Design the rain cover that closes a drone's body from below. Origin: aircraft's centre at the shell's rim; x sideways, y aft, z up, mm.

- Shell rim: 330 wide, y -213 to 222; sponge tape seals between.
- Frame hangers, 12 mm feet at z -2 with 6 mm spigots below: (±120,±40), (±45,-68), (±45,-178), (±56,95), (±56,170).
- Shell screws, M3: (±149,±62), (±73.5,-177), (±55,206).
- Payload posts, up to 10 mm: (±32,-91), (±26,-155), (68,-123). Tether post, 14 mm: (68,66). Round each post a 21 mm sponge collar presses on the cover's inside and seals the hole.
- Sockets: M12 (16,-64), M8 (-16,-64). Connector 54×14: (0,88).
- Battery box, on a flat at z -42: M3 (±89,-21), (±89,33); 12 mm contacts (86,14), (86,-2).
- Legs: 28 mm mounts with 28×2 O-rings, ending at (±106.5,±92,-17), 25° off vertical, heading outward 41° (front) and 45° (rear) off x.

Sun and rain. 80 a year.

A skin of this size at 80 a year doesn't pay for an injection mould. It is vacuum-formed from ASA, which stands sun, over a male tool, with a 2 mm wall. That asks for draft: 3 degrees at the rim and 8 on the deep keel that carries the battery box. Outer edges are rounded by 4.5 mm.

The edge rises 8 mm behind the shell's rim, so water must climb to get in and the tape has a wall to press on.

Holes are drilled in a jig. Those for the hangers are 6.6 mm, so the 6 mm spigots pass through, the screws close on metal and the plastic isn't crushed.

Each leg gets a cone whose end is square to the leg, with a 31 mm hole. The O-ring is 32 mm across and would catch on a square edge. A routed 20 degree lead-in, 1.5 mm long, opens the hole to 32.1 mm, and its edges are rounded by 0.3 mm.

CAD program (CadQuery, mm):

```python
"""Belly."""

import math
import cadquery as cq

CLEAR = {2: 2.4, 2.5: 2.9, 3: 3.4, 4: 4.5, 6: 6.6}  # ISO 273 medium
PANEL_D, SMALL_PANEL_D, PANEL_PLAY = 12, 8, 0.2  # threads of the panel fittings
LEAD = 0.5  # from a leg's origin up to the end face of its cone
RIM_Z = 319
ARM_Z = 353
BALL_Y = -123
DIHEDRAL = 5
SIDE_ROOT_X = 162
CORNER_ROOT_X, CORNER_ROOT_Y, CORNER_HEADING = 131, 140, 64
LEG_X, LEG_Y, LEG_SPLAY, LEG_HEADINGS = 106.5, 92, 25, (41, 45)  # front, rear
LEG_LENGTH = 324
FOOT_TIP_R = 8
LEG_Z = FOOT_TIP_R + LEG_LENGTH * math.cos(math.radians(LEG_SPLAY))
WALL = 2
DRAFT = 5
ARM_UP = ARM_Z - RIM_Z
TOOL_RUN = 19  # the forming tools run on past the trim line
NOSE_Y = -213
TAIL_Y = 222
CHIN = ((0, NOSE_Y, 0), -90, 2)
CHEEK = ((82, -199, 0), -22, DRAFT)
NOSE_SIDES = [CHIN, ((70, NOSE_Y, 0), -50, 3), CHEEK, ((140, 0, 0), 0, 3)]
NOSE_END = ((0, 0, 0), 90, 3)  # inside the deck
FLANK = ((SIDE_ROOT_X, 0, ARM_UP), 0, DIHEDRAL)
DECK_SIDES = [
    FLANK,
    *(((CORNER_ROOT_X, way * CORNER_ROOT_Y, ARM_UP), way * CORNER_HEADING, DIHEDRAL) for way in (1, -1)),
    *(((0, way * 168, ARM_UP), way * 90, DRAFT) for way in (1, -1)),
]
STERN = ((0, TAIL_Y, 0), 90, DRAFT)
TAIL_SIDES = [STERN, ((80, TAIL_Y, 0), 10, DRAFT), ((0, 40, 0), -90, DRAFT)]
BELLY_FLOOR, BELLY_TOP, BELLY_INSET, BELLY_R, BELLY_DRAFT = -4, 8, 5.2, 4.5, 3
KEEL_FLOOR, KEEL_HALF_W, KEEL_Y, KEEL_DRAFT = -42, 101, (-38, 48), 8
BOSS_R, BOSS_CONE, BOSS_HOLE_D = 21, 32, 31
BOSS_LEAD_ANGLE, BOSS_LEAD_L, BOSS_LEAD_R = 20, 1.5, 0.3  # each hole's lead-in for an O-ring 28 x 2, to ISO 3601-2
LUGS = [(FLANK, 62), (FLANK, -62), (CHEEK, 17), (STERN, -55)]  # facet, distance along it
LUG_SCREW = -16
LIMITER_D = 6
BELLY_SCREWS = [(x, y) for x in (120, -120) for y in (40, -40)]
POD_PORT_Y = 88
POD_PORT = (54, 14)
ANCHOR_XY = (68, 66)
ANCHOR_D = 14
ANCHOR_STEP_FLOOR, ANCHOR_STEP_HALF_W = -18, 15.5  # a flat step behind the keel, for its collar
BOX_SCREWS = [(x, y) for x in (89, -89) for y in (-21, 33)]
BATTERY_POLES = [(86, 14), (86, -2)]
POLE_D = 12
POD_Y = 132
POD_SCREWS, COWL_SCREWS = ([(x, y) for x in (56, -56)] for y in (-37, 38))
FAIRING_SCREWS = [(x, y) for x in (45, -45) for y in (55, -55)]
STUDS = [(32, 32), (-32, 32), (26, -32), (-26, -32)]  # the plate fits one way only
STUD_D = 10
LOCK_X = 68
PAYLOAD_PORTS, PORTS_D = [(16, 59), (-16, 59)], (PANEL_D, SMALL_PANEL_D)  # sockets in the belly: camera, stop button


def facing(heading, lean=0):
    """The unit vector that points to a heading, raised by lean."""
    h, up = math.radians(heading), math.radians(lean)
    return cq.Vector(math.cos(up) * math.cos(h), math.cos(up) * math.sin(h), math.sin(up))


def moved(points, x, y):
    return [(u + x, v + y) for u, v in points]


def at_rim(facet):
    """Where a facet passes the height of the rim."""
    (x, y, z), heading, lean = facet
    return cq.Vector(x, y, 0) + facing(heading) * (z * math.tan(math.radians(lean)))


LEG_CORNERS = [(1, -1), (1, 1), (-1, 1), (-1, -1)]
LEGS = [  # from the rim
    cq.Location((x * LEG_X, y * LEG_Y, LEG_Z - RIM_Z))
    * cq.Location((0, 0, 0), (0, 0, 1), y * (90 + x * (LEG_HEADINGS[y > 0] - 90)))
    * cq.Location((0, 0, 0), (0, 1, 0), -LEG_SPLAY)
    for x, y in LEG_CORNERS
]
LUG_SCREWS = [
    (side * at.x, at.y)
    for facet, along in LUGS
    for at in [at_rim(facet) + facing(facet[1] + 90) * along + facing(facet[1]) * LUG_SCREW]
    for side in (1, -1)
]
HANGER_SCREWS = [*BELLY_SCREWS, *moved(FAIRING_SCREWS, 0, BALL_Y), *moved([*POD_SCREWS, *COWL_SCREWS], 0, POD_Y)]


def beyond(at, way):
    """All that lies past a plane."""
    return cq.Workplane(cq.Plane(origin=at, normal=way)).rect(2000, 2000).extrude(1000)


def faceted(facets, z0, z1, inset, radius, mirrored=True):
    """A convex block between two heights, cut to its facets, with rounded edges."""
    block = cq.Workplane("XY", origin=(0, 0, z0)).rect(600, 600).extrude(z1 - z0)
    for point, heading, lean in facets:
        way = facing(heading, lean)
        at = cq.Vector(*point) - way * inset
        block = block.cut(beyond(at, way))
        if mirrored and abs(way.x) > 1e-6:
            block = block.cut(beyond(cq.Vector(-at.x, at.y, at.z), cq.Vector(-way.x, way.y, way.z)))
    return block.edges("not >Z").fillet(radius - inset)


def leg_bosses(inset):
    """The four cones of the belly that the leg sockets meet."""
    slope, high = math.tan(math.radians(BOSS_CONE)), 40
    r = BOSS_R + inset * (slope - math.hypot(1, slope))
    z = LEAD + inset
    cone = (
        cq.Workplane("XZ")
        .polyline([(0, z), (r, z), (r + slope * high, z + high), (0, z + high)])
        .close()
        .revolve(360, (0, 0), (0, 1))
        .faces("<Z")
        .edges()
        .fillet(BELLY_R - inset)
    )
    above = beyond(cq.Vector(0, 0, 0), cq.Vector(0, 0, 1))
    return [cq.Workplane(obj=cone.val().moved(leg)).cut(above) for leg in LEGS]


def tray_body(inset):
    """The belly's flat tray as a solid: it follows the shell's rim."""
    floor = ((0, 0, BELLY_FLOOR), 0, -90)
    blocks = []
    for sides in ([*NOSE_SIDES, NOSE_END], DECK_SIDES, TAIL_SIDES):
        walls = [
            ((at_rim(side) - facing(side[1]) * BELLY_INSET + cq.Vector(0, 0, BELLY_FLOOR)).toTuple(), side[1], -BELLY_DRAFT)
            for side in sides
        ]
        blocks.append(faceted([*walls, floor], -TOOL_RUN, TOOL_RUN, inset, BELLY_R))
    nose, deck, tail = blocks
    return nose.union(deck).union(tail)


def belly_body(inset):
    keel = [((KEEL_HALF_W, 0, KEEL_FLOOR), 0, -KEEL_DRAFT), ((0, 0, KEEL_FLOOR), 0, -90)]
    keel += [((0, y, KEEL_FLOOR), math.copysign(90, y), -KEEL_DRAFT) for y in KEEL_Y]
    anchor, reach = cq.Vector(*ANCHOR_XY, ANCHOR_STEP_FLOOR), {0: 1, 90: 1, 180: 1, 270: 2.5}
    step = [(anchor.toTuple(), 0, -90)]
    step += [
        ((anchor + facing(heading) * (ANCHOR_STEP_HALF_W * far)).toTuple(), heading, -BELLY_DRAFT)
        for heading, far in reach.items()
    ]
    body = tray_body(inset).union(faceted(keel, 2 * KEEL_FLOOR, 1, inset, BELLY_R))
    for boss in leg_bosses(inset):
        body = body.union(boss)
    return body.union(faceted(step, 2 * KEEL_FLOOR, 0, inset, BELLY_R, mirrored=False))


def from_below(points, z, d):
    return cq.Workplane("XY", origin=(0, 0, z - 1)).pushPoints(points).circle(d / 2).extrude(2 * WALL)


BELLY_HOLES = [
    from_below(HANGER_SCREWS, BELLY_FLOOR, CLEAR[LIMITER_D]),
    from_below(LUG_SCREWS, BELLY_FLOOR, CLEAR[3]),
    from_below(moved([*STUDS, (LOCK_X, 0)], 0, BALL_Y), BELLY_FLOOR, STUD_D + 1),
    from_below([ANCHOR_XY], ANCHOR_STEP_FLOOR, ANCHOR_D + 1),
    *(from_below([at], BELLY_FLOOR, d + PANEL_PLAY) for at, d in zip(moved(PAYLOAD_PORTS, 0, BALL_Y), PORTS_D)),
    from_below(BOX_SCREWS, KEEL_FLOOR, CLEAR[3]),
    from_below(BATTERY_POLES, KEEL_FLOOR, POLE_D + 2),
]
BOSS_MOUTH_D = BOSS_HOLE_D + 2 * BOSS_LEAD_L * math.tan(math.radians(BOSS_LEAD_ANGLE))

profile = (
    cq.Sketch()
    .polygon([
        (0, -1),
        (BOSS_MOUTH_D / 2 + 1, -1),
        (BOSS_MOUTH_D / 2 + 1, 0),
        (BOSS_MOUTH_D / 2, 0),
        (BOSS_HOLE_D / 2, BOSS_LEAD_L),
        (BOSS_HOLE_D / 2, WALL),
        (0, WALL),
        (0, -1),
    ])
    .vertices(cq.selectors.BoxSelector((1, -0.5, -1), (BOSS_MOUTH_D / 2 + 0.5, WALL - 0.1, 1)))
    .fillet(BOSS_LEAD_R)
)
lead_in = cq.Workplane("XZ").placeSketch(profile).revolve(360, (0, 0), (0, 1)).translate((0, 0, LEAD))
boss_hole = cq.Workplane("XY").circle(BOSS_HOLE_D / 2).extrude(2 * WALL)

belly = belly_body(0).cut(belly_body(WALL)).cut(beyond(cq.Vector(0, 0, BELLY_TOP), cq.Vector(0, 0, 1)))
for drilling in BELLY_HOLES:
    belly = belly.cut(drilling)
for leg in LEGS:
    belly = belly.cut(cq.Workplane(obj=boss_hole.val().moved(leg)))
    belly = belly.cut(cq.Workplane(obj=lead_in.val().moved(leg)))

# for the pod's connector
pod_port = (
    cq.Workplane("XY", origin=(0, POD_PORT_Y, BELLY_FLOOR))
    .slot2D(POD_PORT[0] + 2 * WALL, POD_PORT[1] + 2 * WALL)
    .extrude(WALL)
)
result = belly.cut(pod_port)
```
